- This ring passes thrust from a screw spindle's shoulder to a thrust bearing. It turns with the spindle at up to 750 rpm.
- Datum: the plane where the ring meets the bearing's shim.
- Spindle: journal Ø15.96. Its shoulder, Ø20 with a 0.3 mm chamfer, stands 14 mm behind the datum.
- Thrust bearing: 20 × 35 × 10, with a shim between it and the datum, bore Ø20.04, outside Ø28, 0.5 thick. The ring must centre the bearing's shaft washer.
- A ball with its bush begins 10.5 mm ahead of the datum and must not be touched.
- An M6 × 8 set screw, 7 mm behind the datum, meets a flat on the spindle 7.5 mm from the axis. It only stops rotation.
- Thrust: 440 N toward the bearing.
- Surroundings: open, greased, some paper dust.
- Quantity: 120 a year.

The bearing runs true only if its seat and its thrust face are square to the bore. Bore, spigot and face are therefore turned in one chucking, from C45, which is then blackened against rust. The back counts as much: the bore has 0.04 mm play on the journal, so thrust lays the back flat on the shoulder, and a skew back can tilt the ring by up to 0.05 mm across the shim. The back is faced in a second chucking, parallel to the thrust face within 0.01 mm.

The spigot is Ø20.01 for a light press in the bearing washer. It is 10 mm long and stops 0.5 mm short of the ball. Over the Ø16 bore that leaves a 2 mm wall, enough because the spigot only centres. The body is Ø32 × 14: it backs the Ø28 shim out to its rim, and its 8 mm wall sinks the M6 × 8 set screw 0.5 mm below the surface.

A turning tool leaves a radius in the corner between spigot and thrust face, and one of 0.2 mm would hold the shim about 0.1 mm off the face. The face therefore has a groove round the spigot, out to Ø22 and 0.3 mm deep, in which such a radius ends 0.1 mm below the face. The shim rests on the face from Ø22 to Ø28.

Thrust goes straight into the spindle's shoulder. Between the chamfers a ring of Ø17 to Ø19.4 bears, about 69 mm², so 440 N presses with 6.4 MPa.

CAD program (OpenSCAD, mm):

```openscad
// Collar. Its spigot centres the thrust bearing's shaft washer, and its back bears on the spindle's shoulder. The datum is z = 0, and z runs back from it to the shoulder.

$fn = 96;
eps = 0.01;

EDGE = 0.5;  // broken edges and lead-ins
RING_FIT = 0.01;  // k5, the spigot in the thrust bearing's shaft washer
SEAM = 0.3;
HOUSING_L = 52;
PLATE_T = 12;
BLOCK_W = 38;
BALL_W = 25;
BALL_AT = HOUSING_L + PLATE_T + BLOCK_W / 2;
THRUST_BORE = 20;
THRUST_W = 10;
SHIM_T = 0.5;
COLLAR_D = 32;
COLLAR_W = 14;
COLLAR_EDGE = 1;
COLLAR_GROOVE_D = 22;  // round the spigot: it keeps the turning tool's radius clear of the shim
COLLAR_GROOVE = 0.3;
SET_SCREW_D = 6;
JOURNAL_D = 16;
JOURNAL_L = 26;
JOURNAL_AT = BALL_AT - JOURNAL_L / 2;
COLLAR_AT = BALL_AT + BALL_W / 2 + THRUST_W + SHIM_T;

function section_point(p) = [p[0] / 2, p[1]];
function toward(a, b, distance) = a + (b - a) * distance / norm(b - a);

// (d, z) points; a third number breaks that corner by so much.
function chamfered(points) = let (n = len(points)) [
    for (i = [0 : n - 1])
        let (
            p = section_point(points[i]),
            before = section_point(points[(i + n - 1) % n]),
            after = section_point(points[(i + 1) % n])
        )
        each len(points[i]) == 3
            ? [toward(p, before, points[i][2]), toward(p, after, points[i][2])]
            : [p]
];

// A turned piece about Z, through (d, z) points.
module turned(points) {
    rotate_extrude()
        polygon(chamfered(points));
}

COLLAR_SPIGOT_L = COLLAR_AT - JOURNAL_AT - JOURNAL_L;

spigot = THRUST_BORE + RING_FIT;

module collar() {
    difference() {
        turned([
            [JOURNAL_D, -COLLAR_SPIGOT_L, SEAM],
            [spigot, -COLLAR_SPIGOT_L, EDGE],
            [spigot, COLLAR_GROOVE],
            [COLLAR_GROOVE_D, COLLAR_GROOVE],
            [COLLAR_GROOVE_D, 0],
            [COLLAR_D, 0, EDGE],
            [COLLAR_D, COLLAR_W, COLLAR_EDGE],
            [JOURNAL_D, COLLAR_W, EDGE]
        ]);
        translate([0, 0, COLLAR_W / 2])
            rotate([0, 90, 0])
                cylinder(d = SET_SCREW_D, h = COLLAR_D / 2 + eps);
    }
}

collar();
```
